Three corrugated conduits, each 36 mm across, run past a robot's elbow to a laser head and slide to and fro as the wrist moves. This part is the free-turning guide that they lie on, and it must keep them from slipping off its outer end. It is carried by a plastic hub 133 mm across. Measured outward from the bracket's face, a 176 mm flange on the hub ends at 5 mm and keeps the conduits off the bracket; the hub itself ends at 44 mm. Three M5 threads point outward from it at 18 mm, at 40, 130 and 190° round the axis. Nothing limits the room further out. A hoop of steel rod on the bracket, 80 mm wide inside, holds the three conduits in one bundle just before they reach the guide. The elbow swings fast, so weight counts. 1,200 a year.

The conduits need a smooth neck to roll on and something at its end that they cannot climb. A ball does this without an edge to chafe them. At 246 mm across on a 140 mm neck it rises 53 mm, more than a conduit's 36. Only one conduit has room on the neck itself, though. The other two ride on it with their middles about as high as the ball's crest, and it is the hoop that keeps them from rolling over.

Such a hollow shape is wider inside than its mouth, so no moulding core could be pulled out of it. Blow moulding makes it in one piece, with a simple mould that suits 1,200 a year. HDPE blows well, is slippery and takes knocks.

The wall is 3 mm. The neck's bore of 134 mm slips over the hub with 0.5 mm to spare each side. Blowing shapes only the outside, and the neck stretches less than the ball and comes out thicker. So it is blown at least 4 mm thick, and its bore is turned to 134 mm as far as 45 mm from the bracket's face, just past the hub's end. The neck starts at 5.5 mm, just beyond the flange, and is trimmed open there. A 12 mm radius joins neck and ball, so a conduit pushed outward meets a curve and the plastic does not thin at a sharp corner. Three 5.5 mm holes are drilled afterwards for the screws. In plain holes the head of an M5 cap screw would stand 5 mm proud on the neck, in the conduits' way. So each hole has a 90° countersink 11.2 mm across, which is 2.85 mm deep and stays within the wall. The screws are countersunk, ISO 7046 M5 x 16, and reach almost 13 mm into the hub. Their 9.3 mm heads lie 0.4 mm below the neck's crest. The round neck falls away by only 0.15 mm at the rim of a head, so no edge stands out. The larger head of a countersunk socket screw could fill the countersink, and its rim would then stand out by up to 0.2 mm.

The part in CadQuery (millimetres):

```python
"""Holder ball."""

import cadquery as cq

CLEARANCE = {3: 3.4, 4: 4.5, 5: 5.5, 6: 6.6, 8: 9, 10: 11, 12: 13.5, 16: 18.5}
ROLLER_WAIST = 140
ROLLER_FACE = -304
ROLLER_WALL = 3
BALL_Y = -450
BALL_D = 246

BALL_Z = ROLLER_FACE - BALL_Y
ROLLER_SCREW_ANGLES = (40, 130, 190)
ROLLER_SCREW_Z = 18
SINK_D = 11.2  # 90 degree countersinks; the heads of ISO 7046 M5 screws lie below the neck's surface


def ball_body(wall=0, start=5.5):
    neck = (
        cq.Workplane("XY", origin=(0, 0, start))
        .circle(ROLLER_WAIST / 2 - wall)
        .extrude(BALL_Z - start)
    )
    return (
        cq.Workplane("XY", origin=(0, 0, BALL_Z))
        .sphere(BALL_D / 2 - wall)
        .union(neck)
        .edges(cq.selectors.BoxSelector((-1, -1, 20), (1, 1, BALL_Z - 60)))
        .fillet(12 + wall)
    )


ball = ball_body().cut(ball_body(ROLLER_WALL))

# screw hole and countersink in one profile, turned about the screw's axis
neck_r = ROLLER_WAIST / 2
hole_r = CLEARANCE[5] / 2
screw_hole = (
    cq.Workplane("XZ", origin=(0, 0, ROLLER_SCREW_Z))
    .polyline([
        (neck_r - ROLLER_WALL - 2, 0),
        (neck_r - ROLLER_WALL - 2, hole_r),
        (neck_r - SINK_D / 2 + hole_r, hole_r),
        (neck_r + 1, SINK_D / 2 + 1),  # each cone starts 1 mm above the neck, to cut clear of its curve
        (neck_r + 1, 0),
    ])
    .close()
    .revolve(360, (0, 0, 0), (1, 0, 0))
)
for angle in ROLLER_SCREW_ANGLES:
    ball = ball.cut(screw_hole.rotate((0, 0, 0), (0, 0, 1), angle))

result = ball
```
